- Lower half of an upright on a robot's deck, to which users clamp instruments of up to 1 kg.
- Stands on a flat ring, 46 mm outside with an 11 mm hole, lying on the deck. An M10 bolt comes up through deck and ring and reaches 12 mm above the ring.
- Carries a tube, 42 mm outside and 30 mm inside. The tube's foot must be 159 mm above the ring, and its top, with a cap, is 439 mm above the ring.
- The tube has one 5.5 mm hole in its side, 20 mm above its foot.
- Jolts of 3 g in any direction, rain and dust.
- Five a year.

A 1 kg instrument at the top, jolted sideways at 3 g, pulls with about 30 N. Over 439 mm that makes 13 N m at the foot. A 30 mm shank of 6061 with the M10 thread in it sees about 5 MPa from that, so even with the tube's own weight strength is no issue and the part can follow the lathe.

It is turned from 50 mm bar in two chuckings. The shank widens by a cone to a collar of 48 mm, which gives the 42 mm tube a full shoulder to stand on, 159 mm above the foot. A spigot of 29.6 mm continues 40 mm into the tube. Its 0.4 mm of play suits drawn tube as it comes, and its chamfered end finds the way in.

An M5 cross thread halfway up the spigot meets the tube's side hole. One screw there stops the tube from turning or lifting, and takes up the play. The M10 thread below is 20 mm deep, so the bolt clamps before it can bottom.

The part in build123d (millimetres):

```python
"""Post socket."""

from build123d import *

FRAME_T = 8
HULL_TOP = 226
LID_T = 5
GASKET_GAP = 2
DECK = HULL_TOP + GASKET_GAP + LID_T
TUBE_PLAY = 0.4  # between a drawn tube and what goes into or over it
POST_D = 42
POST_FOOT = 400
POST_WALL = 6
G1_8, G1_2 = 9.73, 20.96
DOWN = (Align.CENTER, Align.CENTER, Align.MAX)
THREAD_PITCH = {3: 0.5, 4: 0.7, 5: 0.8, 6: 1, 8: 1.25, 10: 1.5, 12: 1.75, G1_8: 0.907, G1_2: 1.814}


def half_section(*points):
    with BuildSketch(Plane.XZ) as half:
        Polygon(*points, align=None)
    return half.sketch


def holes(plane, points, d, depth):
    """Holes that enter at the plane, against its normal."""
    with Locations(*[plane.location * Pos(*p) for p in points]):
        Cylinder(d / 2, depth, align=DOWN, mode=Mode.SUBTRACT)


def blind_taps(plane, points, d, depth):
    holes(plane, points, d, depth)
    holes(plane, points, round(d - THREAD_PITCH[d], 1), depth + 2 * THREAD_PITCH[d])


def under(z):
    return Plane((0, 0, z), (1, 0, 0), (0, 0, -1))


def facing(at, way):
    return Plane(at, z_dir=way)


h, r = POST_FOOT - DECK - FRAME_T, (POST_D - TUBE_PLAY) / 2 - POST_WALL
with BuildPart() as socket:
    revolve(half_section((0, 0), (15, 0), (15, h - 50), (24, h - 42), (24, h - 2), (22, h), (r, h), (r, h + 39), (r - 1, h + 40), (0, h + 40)))
    blind_taps(under(0), [(0, 0)], 10, 20)
    holes(facing((r, 0, h + 20), (1, 0, 0)), [(0, 0)], 5, 2 * r)

result = socket.part
```
